- A tapered crank bearing is held in its bore by a circlip; this part fills the space between them and so fixes the crank's position or preload.
- Bore: 34.98 mm.
- Bearing cup: back face from 27 to 35 mm diameter.
- The bearing's cage turns just 0.8 mm below that face, 25 mm across at its end.
- Circlip: 1.5 mm thick, in a 37 mm groove.
- The gap is nominally 1 mm and varies by a few tenths; it is gauged for each bearing.
- About 3 kN of axial force at the momentary torque, in grease.
- Six per reducer: 18,000 a year.

Each shim ends up with its own thickness, but all can start from one blank. I stamp that blank from hardened spring steel strip, thicker than any gap it will meet, then tumble it and grind both faces to the gauged size, nominally 1 mm. At 18,000 a year the stamping tool pays for itself.

An outside diameter of 34.8 mm slides into the bore with 0.18 mm of play and still backs almost the full width of the cup. The 28 mm hole leaves more than 1 mm all round the turning cage, even if that sits a little proud.

Between those diameters lie 335 mm², so 3 kN makes about 9 MPa over the face. The circlip touches only part of the ring, which is why I want hard strip there and not soft sheet that would take a dent and lose the setting.

The part in build123d (millimetres):

```python
"""Shim."""

from build123d import *

SHIM_OD, SHIM_BORE, SHIM_T = 34.8, 28, 1  # the thickness is nominal: each shim is ground to its own gauged gap, up to 0.4 away from this; the shim at one end of a crank sets its position, the one at the other end its preload
outer_d = SHIM_OD
inner_d = SHIM_BORE
thickness = SHIM_T

with BuildPart() as ring:
    with BuildSketch():
        Circle(outer_d / 2)
        Circle(inner_d / 2, mode=Mode.SUBTRACT)
    extrude(amount=thickness)

result = ring.part
```
